This piece clamps the outer ring of a servo motor's front bearing, 72 mm across and carrying 1,430 N, so that the shaft can't shift along its axis. Taking the bearing's rear face as zero, the hub round the bearing ends 1.7 mm forward, and four M6 screws come through it from the front on an 84 mm circle, at quarter turns, each pulling about 2.5 kN. The bearing's inner ring and a 42 mm shaft collar turn inside it, the outer ring's own bore is about 62 mm, and coil ends start 11 mm rearward at a radius of 48 mm.

The screws arrive from the front, so the threads have to be in this piece. It is S355 steel, 6 mm thick, which gives six turns of M6. Aluminium of that thickness would bend more where the screws pull beyond the bearing's edge.

The shape is a flat ring, 82 mm outside, with four rounded ears for the screws. A compound die blanks it, and the lathe then cuts a recess of 72.15 mm, 1.5 mm deep. The recess slips over the bearing's edge and centres the ring while the screws find their threads.

With the recess 1.5 mm deep and the hub 1.7 mm forward, 0.2 mm stays open between ring and hub. All the screws' force therefore goes into the bearing. The 63 mm bore touches the outer ring only and clears everything that turns. Zinc plating keeps it from rusting.

The model, in FreeCAD:

```python
"""Bearing retainer.

Z is 0 at its own rear face and points forward; the bearing's rear face lies at Z = 4.5.
"""

import math

import FreeCAD as App
import Part
from FreeCAD import Vector

FRONT_BEARING = (35, 72, 17)
RETAINER_R = 42
RETAINER_M = 6
RETAINER_T = 6
RETAINER_OD = 82
RETAINER_ID = 63
RETAINER_EAR = 8
RETAINER_FILLET = 6
RETAINER_PILOT, RETAINER_PLAY = 1.5, 0.15  # a recess centres the retainer on the bearing's outer ring


def pinwheel(x, y):
    return [(x, y), (-y, x), (-x, -y), (y, -x)]


RETAINER_SCREWS = pinwheel(RETAINER_R, 0)


def inside_of(profile, z):
    """What the lathe takes out inside a profile that starts at the free end; z lies clear beyond that end."""
    points = [(profile[0][0], z), *profile, (0, profile[-1][1]), (0, z), (profile[0][0], z)]
    section = Part.Face(Part.makePolygon([Vector(r, 0, h) for r, h in points]))
    return section.revolve(Vector(0, 0, 0), Vector(0, 0, 1), 360)


def retainer_outline():
    disc_r = RETAINER_OD / 2
    ear = Vector(RETAINER_R, 0, 0)

    # The fillet's centre lies its radius away from both the disc and the ear
    to_disc = disc_r + RETAINER_FILLET
    to_ear = RETAINER_EAR + RETAINER_FILLET
    x = (to_disc**2 + RETAINER_R**2 - to_ear**2) / (2 * RETAINER_R)
    centre = Vector(x, math.sqrt(to_disc**2 - x**2), 0)

    on_disc = centre * (disc_r / to_disc)
    on_ear = ear + (centre - ear) * (RETAINER_EAR / to_ear)
    inward = (on_disc + on_ear) * 0.5 - centre
    middle = centre + inward * (RETAINER_FILLET / inward.Length)
    diagonal = disc_r * math.sqrt(0.5)

    # One ear and the stretch of disc that follows it, each arc by three points
    arcs = [
        [(on_disc.x, -on_disc.y), (middle.x, -middle.y), (on_ear.x, -on_ear.y)],
        [(on_ear.x, -on_ear.y), (RETAINER_R + RETAINER_EAR, 0), (on_ear.x, on_ear.y)],
        [(on_ear.x, on_ear.y), (middle.x, middle.y), (on_disc.x, on_disc.y)],
        [(on_disc.x, on_disc.y), (diagonal, diagonal), (on_disc.y, on_disc.x)],
    ]
    edges = []
    for turn in range(4):
        for arc in arcs:
            points = [Vector(*pinwheel(*point)[turn], 0) for point in arc]
            edges.append(Part.Arc(*points).toShape())
    return Part.Face(Part.Wire(edges))


RETAINER_SEAT_R = (FRONT_BEARING[1] + RETAINER_PLAY) / 2
RETAINER_PROFILE = [(RETAINER_SEAT_R + 0.4, RETAINER_T), (RETAINER_SEAT_R, RETAINER_T - 0.4), (RETAINER_SEAT_R, RETAINER_T - RETAINER_PILOT), (RETAINER_ID / 2 - 1, RETAINER_T - RETAINER_PILOT)]

retainer = retainer_outline().extrude(Vector(0, 0, RETAINER_T))
retainer = retainer.cut(Part.makeCylinder(RETAINER_ID / 2, RETAINER_T + 2, Vector(0, 0, -1)))
retainer = retainer.cut(inside_of(RETAINER_PROFILE, RETAINER_T + 1))
for x, y in RETAINER_SCREWS:
    retainer = retainer.cut(Part.makeCylinder(RETAINER_M / 2, RETAINER_T + 2, Vector(x, y, -1)))

result = retainer
Part.show(result)
```
